Two upright ribs, 24 mm apart, carry one arm of a six-rotor drone and, below it, a landing leg; 480 ribs are needed a year. Measured outward from the aircraft's centre and up from the belly plate: the 2 mm deck ends at 144.5 and its underside is at 41 mm, with M3 screws at 113, 130 and 139 and an 8.2 x 5.4 mm slot at 121.5; the leg bracket's M3 screws come from below at 119 and 144; a cross bar 14 mm high fills 151 to 159. The arm's axis starts at height 37 and rises 5 degrees, and its socket bolts on square to it at 179.5 mm along, by M3 screws 12.5 mm above and below the axis. The rotor lifts 83 N, 628 mm beyond that face, shared by both ribs. A hard landing pulls each inner bracket screw with about 0.65 kN.

The main loads lie in the rib's own plane, so a flat plate does the work: 5 mm 6061-T6, laser-cut, then drilled and tapped on edge in a jig. The 5 mm also suits the deck's 5.4 mm slot, which a 1.8 mm high tenon enters to set the rib's place.

The foot runs from 114 to 149 mm and takes both bracket screws. Beyond it the underside curves up over the cross bar, about 0.8 mm clear of its edge, and climbs to a 34 mm deep end that holds the socket's two screws. Between step and deck the rib is narrowest, about 22 mm. Half the rotor's moment there is 27 N m, and 27,000 / (5 x 22² / 6) gives 67 MPa, well under the alloy's 240 MPa yield.

A window saves mass. It leaves chords of 13 and 14 mm, so the tapped holes, nearly 10 mm deep with their points, end inside the metal.

CAD program (CadQuery, mm):

```python
"""Leg rib. x runs outward from the aircraft's centre, and y up from the ground: the belly plate's top is at y = 479."""

import cadquery as cq

PITCH = {2: 0.4, 2.5: 0.45, 3: 0.5, 4: 0.7, 5: 0.8, 6: 1.0}
SKIN = 1
THICK = 5
ARM_Z = 516
DIHEDRAL = 5
BELLY_Z = 478
FLOOR_Z = BELLY_Z + SKIN
DECK_Z = 520
RIB_IN = 108.5
RIB_END_H = 17
RIB_TOP_SCREWS = (113, 130, 139)
LEG_RIB_FOOT_SCREWS = (119, 144)
TENON_R = 121.5
TENON = (8, 1.8)
RIB_HEEL = 149
LEG_RIB_WINDOW = [(122, 492, 4), (139, 492, 4), (139, 506, 4), (118, 506, 4)]
BACKING_BAR = 14
WING_R = 144.5
SOCKET_S = 308
SOCKET_L = 130
RIB_SEAT = 1.5
RIB_BOLT_Z = 12.5
RIB_END = SOCKET_S - SOCKET_L + RIB_SEAT
BRACKET_IN = 114
TO_X = ((0, 1, 0), 90)
TO_Y = ((1, 0, 0), -90)
TO_MINUS_Y = ((1, 0, 0), 90)
SIDES = (1, -1)


def outline(corners):
    """A plate of the rib's thickness through corners (x, y) or (x, y, radius)."""
    shape = cq.Workplane("XY").polyline([c[:2] for c in corners]).close().extrude(THICK)
    for x, y, radius in (c for c in corners if len(c) == 3):
        corner = cq.selectors.NearestToPointSelector((x, y, THICK / 2))
        shape = shape.edges("|Z").edges(corner).fillet(radius)
    return shape


def tapped(body, d, depth, *places):
    """A blind tapped hole that runs down from each place, drilled two pitches deeper."""
    core, drilled = (d - PITCH[d]) / 2, depth + 2 * PITCH[d]
    hole = (
        cq.Workplane("XZ")
        .polyline([(0, 0), (d / 2, 0), (d / 2, -depth), (core, -depth), (core, -drilled), (0, -drilled - 0.6 * core)])
        .close()
        .revolve(360, (0, 0), (0, 1))
        .val()
    )
    for p in places:
        body = body.cut(hole.moved(p))
    return body


RIB_AXIS = cq.Location((0, ARM_Z, 0), (0, 0, 1), DIHEDRAL)


def on_arm(s, z, *radius):
    """A corner of a rib, given along and above the arm's axis."""
    x, y, _ = (RIB_AXIS * cq.Location((s, z, 0))).toTuple()[0]
    return x, y, *radius


def rib_plate(underside, window):
    """Radius along x, height along y: a foot on the belly plate, a ledge with a tenon under the deck, and a horn up to the arm socket."""
    inner, outer, top = TENON_R - TENON[0] / 2, TENON_R + TENON[0] / 2, DECK_Z + TENON[1]
    horn = [on_arm(RIB_END - 3, -RIB_END_H, 4), on_arm(RIB_END, -RIB_END_H), on_arm(RIB_END, RIB_END_H), on_arm(RIB_END - 12, RIB_END_H, 6), (WING_R + 5, DECK_Z, 9)]
    ledge = [(outer, DECK_Z), (outer, top, 0.5), (inner, top, 0.5), (inner, DECK_Z), (RIB_IN, DECK_Z)]
    return outline(underside + horn + ledge).cut(outline(window))


def leg_rib_plate():
    """The foot takes the leg bracket's screws, and the underside beyond it clears the cross bar."""
    return rib_plate([(RIB_IN, 510, 4), (BRACKET_IN, 491, 10), (BRACKET_IN, FLOOR_Z), (RIB_HEEL, FLOOR_Z), (RIB_HEEL, FLOOR_Z + BACKING_BAR + 0.5, 10)], LEG_RIB_WINDOW)


RIB_TOP_TAPS = [
    *(cq.Location((r, DECK_Z, THICK / 2), *TO_Y) for r in RIB_TOP_SCREWS),
    *(RIB_AXIS * cq.Location((RIB_END, side * RIB_BOLT_Z, THICK / 2), *TO_X) for side in SIDES),
]
LEG_RIB_TAPS = RIB_TOP_TAPS + [cq.Location((r, FLOOR_Z, THICK / 2), *TO_MINUS_Y) for r in LEG_RIB_FOOT_SCREWS]
RIB_TAP_DEPTH = 8

result = tapped(leg_rib_plate(), 3, RIB_TAP_DEPTH, *LEG_RIB_TAPS)
```
